Two conductors, each 5 to 12 mm across, are clamped side by side against this piece, one on either side of an M10 carriage bolt, and pass up to 100 A through it into a copper strap 30 mm wide and 1.5 mm thick behind it. A loose keeper, 24 mm along the conductors and 42 mm across them, presses from the front with 13.5 kN; it must stay in line while the clamp is open for the thickest conductors, and guides may enter its corners over 7 mm along and 3.8 mm across. The bolt's square neck measures up to 10.6 mm. Each cutout has two such clamps outdoors, so 60,000 pieces are needed a year.

Everything across the width follows from the bolt and the thickest conductor. Grooves 23 mm apart put a 12 mm conductor half a millimetre clear of the 10 mm bolt. Its outer side then reaches 17.5 mm from the middle, and the corner posts begin at 17.7.

The posts are 6.5 x 3.3 mm and stand 10 mm high. Two 12 mm conductors hold the jaws 7.6 mm apart, so the posts still guide the keeper. The grooves have a 6 mm radius but are only 2.2 mm deep, so a 5 mm conductor is gripped before the faces meet.

The plate is 5.5 mm thick and rests on the strap. Two lips 1 mm high stand half a millimetre outside the strap's edges and stop the seat from turning. The 11 mm square hole clears the neck. Brass from a gravity die gives all this in one piece with 2 degrees of draft, and tin protects the contact faces.

The part in CadQuery (millimetres):

```python
"""Clamp seat. The hole is square, to clear the bolt's neck."""

import math

import cadquery as cq

SQUARE_HOLE = 11
DRAFT = 2
STRAP_W = 30
CLAMP_H = 24
CLAMP_W = 42
JAW_T = 5.5
POST_W, POST_T, POST_H, JAW_PLAY = 6.5, 3.3, 10, 0.5  # the seat's corner posts keep the keeper in line
SEAT_LIP = 1  # astride the strap
GROOVE_R, GROOVE_DEPTH, GROOVE_PITCH = 6, 2.2, 23


def rounded_rect(width, height, radius):
    return cq.Sketch().rect(width, height).vertices().fillet(radius).reset()


def jaw(eye):
    """Half of a parallel-groove clamp, its grooved face on z = 0."""
    grooves = (
        cq.Workplane("YZ", origin=(0, 0, GROOVE_DEPTH - GROOVE_R))
        .pushPoints([(-GROOVE_PITCH / 2, 0), (GROOVE_PITCH / 2, 0)])
        .circle(GROOVE_R)
        .extrude(CLAMP_H, both=True)
    )
    return (
        cq.Workplane("XY")
        .placeSketch(rounded_rect(CLAMP_H, CLAMP_W, 2))
        .extrude(JAW_T, taper=DRAFT)
        .cut(grooves)
        .cut(eye)
    )


# the square hole widens towards the back
spread = JAW_T * math.tan(math.radians(DRAFT))
eye = (
    cq.Workplane("XY")
    .placeSketch(
        rounded_rect(SQUARE_HOLE, SQUARE_HOLE, 0.8),
        rounded_rect(SQUARE_HOLE + 2 * spread, SQUARE_HOLE + 2 * spread, 0.8 + spread).moved(
            cq.Location(cq.Vector(0, 0, JAW_T))
        ),
    )
    .loft()
)
half = jaw(eye)
lip = (CLAMP_W - STRAP_W) / 2 - 2 * JAW_PLAY

# one corner post, drawn upwards, then turned down and mirrored to the other corners
post_profile = (
    cq.Sketch()
    .rect(POST_W, POST_T)
    .vertices(">X and >Y")
    .fillet(2)
    .reset()
    .vertices("<X and <Y")
    .fillet(1)
    .reset()
)
posts = (
    cq.Workplane("XY")
    .pushPoints([((CLAMP_H - POST_W) / 2, (CLAMP_W - POST_T) / 2)])
    .placeSketch(post_profile)
    .extrude(POST_H, taper=DRAFT)
    .rotate((0, 0, 0), (1, 0, 0), 180)
    .mirror("XZ", union=True)
    .mirror("YZ", union=True)
)

lips = (
    cq.Workplane("XY", origin=(0, 0, JAW_T))
    .pushPoints([(0, -(CLAMP_W + STRAP_W) / 4), (0, (CLAMP_W + STRAP_W) / 4)])
    .placeSketch(rounded_rect(CLAMP_H - 2, lip, 2))
    .extrude(SEAT_LIP, taper=10)
)

seat = half.union(posts).union(lips)

result = seat
```
